Two folding propeller blades hang on this part, which turns with the motor at up to 3,100 rpm. Its datum is the motor's flat top, where four M4 screws come in at ±12.3 mm along the blades and ±8.6 mm across, round a 15 mm shaft head that stands 2 mm proud; the blade pivots are shoulder screws, 8 mm with M6 ends, 38 mm to either side, and the blades' lower bearing faces lie 15.5 mm up. Each blade pulls outward with 2.0 kN, half of it taken by a strap above the blades whose holes allow the pivots to stray 0.05 mm, and lifts with 66 N acting 290 mm from the axis; 60,000 are needed a year.

A failure here throws a blade, and the load repeats with every flight, so the holder is forged in 7075-T6 with the grain along the arms.

It is a 6 mm bar, 22 mm wide, with a 42 mm hub for the four screws and a boss at each end that lifts the blade to 15.5 mm. Just outside the hub, lift bends the bar with 66 N x 269 mm = 17.8 N m. That is about 140 MPa, and the holder's half of the blade's pull adds about 8 MPa of tension, together well below the alloy's yield of roughly 500 MPa. Because that pull acts above the bar, it also bends it against the lift.

As the load repeats, fatigue decides. Leaving out that relief, which hangs on the strap's share of the pull, the 148 MPa comes and goes between rest and full lift, a swing of 74 MPa to either side of a mean of 74 MPa. Smooth 7075-T6 bears about 160 MPa either way of zero for 500 million cycles; about this mean, with a tensile strength of 570 MPa, it bears 160 x (1 - 74/570) = 139 MPa. Left sharp, the four corners where the bar meets the hub could double the swing to 148 MPa and use up that margin, and a forging die can't form them cleanly. Each therefore has a radius of 3 mm. Handbook curves for a stepped flat bar give a factor of about 1.7 at this radius, but for bending edgewise. Lift bends this bar flatwise, so 1.7 is an estimate; with it the swing there is 74 x 1.7 = 126 MPa, below the 139 MPa. As that leaves only a tenth in hand, forged holders must pass a fatigue test under full lift and pull before any fly.

Each pivot's 8 mm shoulder is sunk 4 mm into a seat of 8.02 mm, so the blade's pull bears on the shoulder and doesn't bend the M6 thread. The bosses taper from 17 mm.

The forging carries 1.1 mm extra under the base and on the bosses. Both are milled off flat, and the pivot seats are cut to an H7 size within a 0.05 mm position zone to suit the strap.

CAD program (CadQuery, mm):

```python
"""Blade holder."""

import math
import cadquery as cq

SIDES = (1, -1)


def sin(degrees):
    return math.sin(math.radians(degrees))


def cos(degrees):
    return math.cos(math.radians(degrees))


SHAFT_HEAD = 15
HOLDER_BOLTS = [(a * 15 * cos(35), b * 15 * sin(35)) for a in SIDES for b in SIDES]
FORGE_STOCK = 1.1
HOLDER_THICK, HOLDER_HIGH, HOLDER_W, HOLDER_HUB, HOLDER_BOSS, PIVOT_R = 6, 15.5, 22, 42, 17, 38
HUB_CORNER = 3  # radius where the bar meets the hub, against fatigue
PIVOT_THREAD = 6
PIVOT_SUNK, PIVOT_BORE = 4, 8.02  # the shoulder fits the holder, so that its thread isn't bent

stock = FORGE_STOCK
bar = cq.Sketch().rect(2 * PIVOT_R + HOLDER_W, HOLDER_W).vertices().fillet(HOLDER_W / 2 - 0.5).reset()
hub = (
    cq.Workplane("XY", origin=(0, 0, -stock))
    .circle(HOLDER_HUB / 2)
    .extrude(HOLDER_THICK + stock, taper=5)
)
p = (
    cq.Workplane("XY", origin=(0, 0, -stock))
    .placeSketch(bar)
    .extrude(HOLDER_THICK + stock, taper=5)
    .union(hub)
    .edges()
    .filter(lambda e: 0 < e.Center().z < HOLDER_THICK - 1 and abs(e.Center().x) < HOLDER_HUB / 2)
    .fillet(HUB_CORNER)
)

boss_high = HOLDER_HIGH - HOLDER_THICK + stock
for s in SIDES:
    boss = (
        cq.Workplane("XZ", origin=(s * PIVOT_R, 0, HOLDER_THICK))
        .polyline([(0, 0), (HOLDER_BOSS / 2 + 1.5, 0), (HOLDER_BOSS / 2, 1.5),
                   (HOLDER_BOSS / 2 - 1, boss_high), (0, boss_high)])
        .close()
        .revolve(360, (0, 0, 0), (0, 1, 0))
    )
    p = p.union(boss)

machined = cq.Workplane("XY").box(200, 200, HOLDER_HIGH, centered=(True, True, False))
result = (
    p.intersect(machined)
    .faces(">Z")
    .workplane(origin=(0, 0, HOLDER_HIGH))
    .hole(SHAFT_HEAD)
    .faces(">Z")
    .workplane(origin=(0, 0, HOLDER_HIGH))
    .pushPoints(HOLDER_BOLTS)
    .hole(4.5)
    .faces(">Z")
    .workplane(origin=(0, 0, HOLDER_HIGH))
    .pushPoints([(PIVOT_R, 0), (-PIVOT_R, 0)])
    .cboreHole(PIVOT_THREAD, PIVOT_BORE, PIVOT_SUNK)
)
```
